- Five of these hold the upper deck of a robot's base above its chassis plate; 300 are needed a year.
- From the chassis plate's top to the deck's underside: 86.5 mm.
- Both plates are 4 mm thick, with a 6.6 mm hole on the part's axis. M6 x 16 screws come from outside.
- Load: up to 400 N, push or pull, when someone pushes the robot to its tipping point.
- A battery slides past two of them. Its side runs 9 mm from their axis and must not catch.
- Dry, indoors.

Length matters most here, since these five and three square posts together keep the deck level. A round bar faced at both ends in a lathe gives a repeatable 86.5 mm and square ends.

I take 16 mm bar of 6061-T6. Its side stays 1 mm clear of the battery and guides it, with no corner to catch. Each end has an M6 thread 14 mm deep; the screw passes the 4 mm plate and enters 12 mm, which is ample in aluminium.

At the threaded end about 173 mm² remains, so 400 N makes only 2.3 MPa. The diameter serves the seat on the plates and the guiding, not strength. Both rims have a 0.5 mm chamfer.

The part in CadQuery (millimetres):

```python
"""Pillar."""

import cadquery as cq

DECK_Z = 146.5
CHASSIS_Z = 56
PLATE_T = 4
CHASSIS_TOP = CHASSIS_Z + PLATE_T
POST_THREAD = 14
PILLAR_D = 16
PITCH = {3: 0.5, 4: 0.7, 5: 0.8, 6: 1, 8: 1.25}


def tapped(body, face, d, depth):
    """Blind threads, drilled three pitches deeper."""
    drill_d = round(d - PITCH[d], 2)
    return body.faces(face).workplane().cboreHole(drill_d, d, depth, depth + 3 * PITCH[d])


pillar = (
    cq.Workplane("XY")
    .circle(PILLAR_D / 2)
    .extrude(DECK_Z - CHASSIS_TOP)
    .edges("%CIRCLE")
    .chamfer(0.5)
)
for end in (">Z", "<Z"):
    pillar = tapped(pillar, end, 6, POST_THREAD)

result = pillar
```
